- Insulates one side of a coil from the iron in a servo motor's stator; two per tooth, 2.4 million a year
- Tooth: 4.8 mm wide; the slot's floor is 16.7 mm from the motor's axis, measured along the tooth, and the yoke's flat is at 24.4 mm
- Teeth stand every 30°, so a slot's middle lies 15° from each tooth
- The iron is 33 mm long, with a moulded arm 1.6 mm thick over each end of the tooth
- A thin insulating strip stands in the slot's middle, between this coil and its neighbour; leave it 0.1 mm on this side
- A machine winds the coil from outside, after this piece is in; the yoke then slides past lengthwise and mustn't catch it
- Up to 311 V; winding at about 120 °C; epoxy is poured in afterwards

Every tenth of a millimetre here is copper lost, so I use 0.18 mm PET film, which stands 120 °C and takes a crease. It's cut flat on a steel-rule die and folded in place.

The film follows the slot's floor, the tooth's side and the yoke's flat. Its outer leg has to stay open while the coil is wound and is folded over it afterwards. The folded leg stops at 24.25 mm, 0.15 short of the yoke, so the sliding iron passes it.

Both edges turn in along the slot's middle as lips, each ending 1.2 mm from its leg's outer face. They lap the strip there, so no straight path is left from copper to iron round an edge, and the epoxy fills the laps.

At 36 mm the liner stands 1.5 mm out of the iron at each end. That lengthens the path over the sheet's edge, yet stays just below the 1.6 mm arms that carry the end turns.

The part in CadQuery (millimetres):

```python
"""Slot liner. Film round one side of a coil: floor, tooth and yoke. Both edges turn in as lips, which lap the separator; so the coil is wrapped all round."""

from math import cos, radians, tan
import cadquery as cq

SHEET = 0.5
SHEETS = 66
TEETH = 12
TOOTH_W = 4.8
TOOTH_ROOT = 16.7
YOKE_FLAT = 24.4
LINER_T, LINER_PLAY, LINER_OVER, LINER_LIP, YOKE_PLAY = 0.18, 0.02, 1.5, 1.2, 0.15
STACK_L = SHEET * SHEETS
SLOT_ANGLE = 360 / TEETH


def lean(height, angle):
    return height * tan(radians(angle))


def prism(points, length):
    """A prism through the points, centred on XY; a third number rounds that corner."""
    body = (
        cq.Workplane("XY", origin=(0, 0, -length / 2))
        .polyline([p[:2] for p in points])
        .close()
        .extrude(length)
    )
    for radius in sorted({p[2] for p in points if len(p) > 2}):
        corners = [cq.Vector(*p[:2]) for p in points if p[2:] == (radius,)]
        body = (
            body.edges("|Z")
            .filter(lambda e: any((e.Center() - c).Length < 1e-4 for c in corners))
            .fillet(radius)
        )
    return body


LINER_FROM, LINER_TO, LINER_Y, LINER_L = TOOTH_ROOT + LINER_PLAY, YOKE_FLAT - YOKE_PLAY, TOOTH_W / 2 + LINER_PLAY, STACK_L + 2 * LINER_OVER
SEPARATOR_GAP = (LINER_T + LINER_PLAY) / 2
LIP_ENDS = (LINER_FROM + LINER_LIP, LINER_TO - LINER_LIP)


def off_middle(x, gap):
    """The point at x along a tooth that lies gap short of the slot's middle."""
    return (x, lean(x, SLOT_ANGLE / 2) - gap / cos(radians(SLOT_ANGLE / 2)))


def skin(depth, radius):
    floor, top, side, gap = LINER_FROM + depth, LINER_TO - depth, LINER_Y + depth, SEPARATOR_GAP + depth
    return [off_middle(LIP_ENDS[0], gap), (*off_middle(floor, gap), radius), (floor, side, radius), (top, side, radius), (*off_middle(top, gap), radius), off_middle(LIP_ENDS[1], gap)]


liner = prism([*skin(0, 2 * LINER_T), *skin(LINER_T, LINER_T)[::-1]], LINER_L)

result = liner
```
